Please design the hinge pin about which our windscreen gripper is trimmed.

It crosses a fork of two 10 mm plates whose inner faces are 54 mm either side of the centre plane. Both plates have 20 mm bores. Between them a carrier swings about 30° on two bronze bushes, nominally 20 mm, each about 25 mm long and centred 39 mm from the middle. Pressing in closes the bushes slightly.

The pin must neither turn nor slide in the plates. The left plate has three M4 threads on a 34 mm circle round its bore, one pointing rearward. On the right, a 26 mm washer with an M6 screw keeps that plate from spreading, but must not squeeze the fork. The load is up to 1.4 kN across the pin, and it has to come out for service. Forty a year.

All movement should happen in the bronze, so the pin is locked to the left plate. A 46 × 4 mm flange, turned in one with it, takes the three M4 screws and stops both turning and sliding.

The shank is 19.90 mm. The missing 0.1 mm leaves room for the bushes, which close as they are pressed in. It is 128.4 mm long, 0.4 mm more than the fork's outside width. The washer thus tightens on the pin's end, not on the plate. An M6 thread, 14 mm deep, takes its screw.

Each bush passes 0.7 kN, 20 mm from the middle of the nearest plate. That bends the pin with 14 Nm, or 18 MPa. C45, zinc plated, has ample reserve. A long round part with a flange is turned from bar, and the flange then drilled.

CAD program (FreeCAD, mm):

```python
"""Trim pin. z = 0 is the left plate's outer face, the shank runs to the right along -z, and -x is rearward."""

import FreeCAD as App
import Part
from FreeCAD import Vector
from math import cos, radians, sin, tan

PITCH = {4: 0.7, 5: 0.8, 6: 1, 8: 1.25, 10: 1.5, 12: 1.75, 16: 2, 20: 2.5}
CLEAR = {4: 4.5, 5: 5.5, 6: 6.6, 8: 9, 10: 11, 12: 13.5, 16: 17.5, 20: 22}
END_TAP = {6: 14, 8: 16, 10: 20}  # depth of the thread in a shaft's end
LEAD_IN = 0.5  # chamfer on the flange's rim
SLIP = 0.03
BUSHED = 0.1
FORK_PLAY = 0.4
DRILL_POINT = 118
CAP_T = 4
TRIM_PIN = 20
TRIM_CAP = 46
TRIM_PCD = 34
PLATE_X = 54
PLATE_T = 10
Z = Vector(0, 0, 1)


def polar(r, angle):
    return (r * cos(radians(angle)), r * sin(radians(angle)))


def circle_of(d, count, start=0):
    return [polar(d / 2, start + 360 * k / count) for k in range(count)]


TRIM_PIN_SCREWS = circle_of(TRIM_PCD, 3, 180)


def chamfered_disc(d, z, height, chamfer, chamfer_z):
    """A cylinder along z, with a chamfer on its rim at chamfer_z."""
    disc = Part.makeCylinder(d / 2, height, Vector(0, 0, z))
    rim = [e for e in disc.Edges if abs(e.CenterOfMass.z - chamfer_z) < 1e-4]
    return disc.makeChamfer(chamfer, rim)


def blind(part, d, depth, point, way):
    """A drilled hole that ends in the drill's point; way points out of the metal."""
    part = part.cut(Part.makeCylinder(d / 2, depth, point, -way))
    tip = Part.makeCone(d / 2, 0, d / 2 / tan(radians(DRILL_POINT / 2)), point - way * depth, -way)
    return part.cut(tip)


def core_of(d):
    return round(d - PITCH[d] + 0.01, 1)


def tapped(part, d, depth, point, way):
    """A blind thread, drilled three pitches deeper."""
    part = blind(part, core_of(d), depth + 3 * PITCH[d], point, way)
    return part.cut(Part.makeCylinder(d / 2, depth, point, -way))


def flanged_pin(d, length, flange, flange_t, screw, places):
    """A pin along -z, which screws through its flange keep from sliding and turning."""
    shank = chamfered_disc(d - SLIP, -length, length, 1, -length)
    head = chamfered_disc(flange, 0, flange_t, LEAD_IN, flange_t)
    part = shank.fuse(head).removeSplitter()
    for x, y in places:
        part = part.cut(Part.makeCylinder(CLEAR[screw] / 2, flange_t + 2, Vector(x, y, -1)))
    return part


FRAME_X = PLATE_X + PLATE_T  # the fork's outer faces, from its centre plane

length = 2 * FRAME_X + FORK_PLAY
part = flanged_pin(TRIM_PIN - (BUSHED - SLIP), length, TRIM_CAP, CAP_T, 4, TRIM_PIN_SCREWS)
part = tapped(part, 6, END_TAP[6], Vector(0, 0, -length), -Z)

result = part
Part.show(result)
```
